- Drives a robot wrist's belt from a servo motor's shaft.
- Belt: T5 to DIN 7721, up to 16 mm wide, on 37 teeth; flanges on the driven pulley guide it.
- Datum: motor mounting face, z negative toward the wrist. The belt runs from z −29 to −13, and nothing may stand in front of −29.
- Shaft: 14 mm, ending at z −23.3; shoulder of 16.9 mm at z −9.5; key 5 × 5 × 12, centred at z −16.3 and standing 2 mm out.
- An M5 countersunk screw with a washer, 20 mm across and 5 mm thick, clamps the pulley to the shoulder.
- Load: 3.82 N m peak, 180 N across, 90 N along.
- Quantity: 6,000 a year.

Thirty-seven identical grooves in a short wheel suit pressing and sintering: the die forms all the teeth at once. Bore and faces are then turned in jaws that centre on the teeth, and the keyway is broached. Steel takes the key's pressure, 546 N on 7 × 2 mm or 39 MPa at peak.

The toothed rim is 58.05 mm across and 16 mm wide. A hub of 26 mm carries on 3.5 mm behind it to reach the shaft's shoulder.

In front, a dish 46 mm across and 5.2 mm deep takes washer and screw, so they stay behind the front face. Its floor lies 0.5 mm ahead of the shaft's end, so the washer presses on the pulley. The rim keeps 4 mm under the grooves, and the hub 3.7 mm over the keyway. All these shapes open along the axis, as the press needs.

The part in build123d (millimetres):

```python
"""Pulley. z = 0 is its front face, 29 mm in front of the motor's mounting face, and z runs toward the motor."""

import math
from build123d import *

LEAD = 0.5  # lead-in chamfer
EDGE = 0.3  # small chamfer
SHAFT_D = 14
PULLEY_KEY = (5, 12, 3, 2.3)  # wide, long, depth in the shaft, depth in the hub
TEETH = 37
PULLEY_D = 58.05
PULLEY_W = 16
GROOVE = (1.5, 1.95, 50)  # wide at the root, deep, degrees between the flanks
GROOVE_ROOT_R = 0.4
GROOVE_TIP_R = 0.6
PULLEY_PHASE = 87.5  # degrees to the middle of a groove
PULLEY_HUB_D = 26
PULLEY_L = 19.5
PULLEY_DISH = (46, 5.2)  # washer and screw lie in it: across, deep


def mirrored(corners):
    """Corners above the x axis, led in by their mirror images below it."""
    return [(x, -y, *rest) for x, y, *rest in reversed(corners) if y] + list(corners)


def bend(before, corner, after):
    """Where the rounding of a corner starts, passes and ends; a sharp corner is one point."""
    here = Vector(corner[:2])
    if len(corner) == 2:
        return [here]
    a, b = ((Vector(p[:2]) - here).normalized() for p in (before, after))
    half, radius = math.radians(a.get_angle(b)) / 2, corner[2]
    return [here + a * (radius / math.tan(half)), here + (a + b).normalized() * (radius / math.sin(half) - radius), here + b * (radius / math.tan(half))]


def outline(corners, plane=Plane.XY):
    """A face from corners (x, y) or (x, y, radius)."""
    bends = [bend(corners[k - 1], corner, corners[(k + 1) % len(corners)]) for k, corner in enumerate(corners)]
    edges = []
    for last, points in zip([bends[-1], *bends], bends):
        edges.append(Edge.make_line(last[-1], points[0]))
        if len(points) > 1:
            edges.append(Edge.make_three_point_arc(*points))
    face = Face(Wire(edges))
    return plane * (face if face.normal_at().Z > 0 else -face)


def chamfered(profile):
    """A turned profile with each chamfer written out as two points."""
    points = []
    for k, (d, z, *chamfer) in enumerate(profile):
        if not chamfer:
            points.append((d, z))
            continue
        for other in (profile[k - 1], profile[(k + 1) % len(profile)]):
            share = chamfer[0] / math.hypot((other[0] - d) / 2, other[1] - z)
            points.append((d + (other[0] - d) * share, z + (other[1] - z) * share))
    return points


def turned_section(profile):
    return outline([(d / 2, z) for d, z in chamfered(profile)], Plane.XZ)


PULLEY_PROFILE = [(SHAFT_D, PULLEY_DISH[1]), PULLEY_DISH, (PULLEY_DISH[0], 0), (PULLEY_D, 0, 0.4), (PULLEY_D, PULLEY_W, 0.4), (PULLEY_HUB_D, PULLEY_W),
                  (PULLEY_HUB_D, PULLEY_L, LEAD), (SHAFT_D, PULLEY_L, EDGE)]


def keyway(key, bore):
    """DIN 6885, in a hub."""
    with BuildSketch() as slot:
        Rectangle(key[0], bore / 2 + key[3], align=(Align.CENTER, Align.MIN))
    return slot.sketch


def pulley_teeth():
    root, deep, angle = GROOVE
    with BuildSketch() as teeth:
        Circle(PULLEY_D / 2)
        with PolarLocations(0, TEETH, PULLEY_PHASE):
            add(outline(mirrored([(PULLEY_D / 2 - deep, root / 2, GROOVE_ROOT_R), (PULLEY_D / 2, root / 2 + deep * math.tan(math.radians(angle / 2)))])), mode=Mode.SUBTRACT)
        fillet([v for v in teeth.vertices() if math.hypot(v.X, v.Y) > PULLEY_D / 2 - 0.01], GROOVE_TIP_R)
    return teeth.sketch


with BuildPart() as pulley:
    extrude(pulley_teeth(), PULLEY_L)
    revolve(turned_section(PULLEY_PROFILE), Axis.Z, mode=Mode.INTERSECT)
    extrude(keyway(PULLEY_KEY, SHAFT_D), PULLEY_L, mode=Mode.SUBTRACT)

result = pulley.part
```
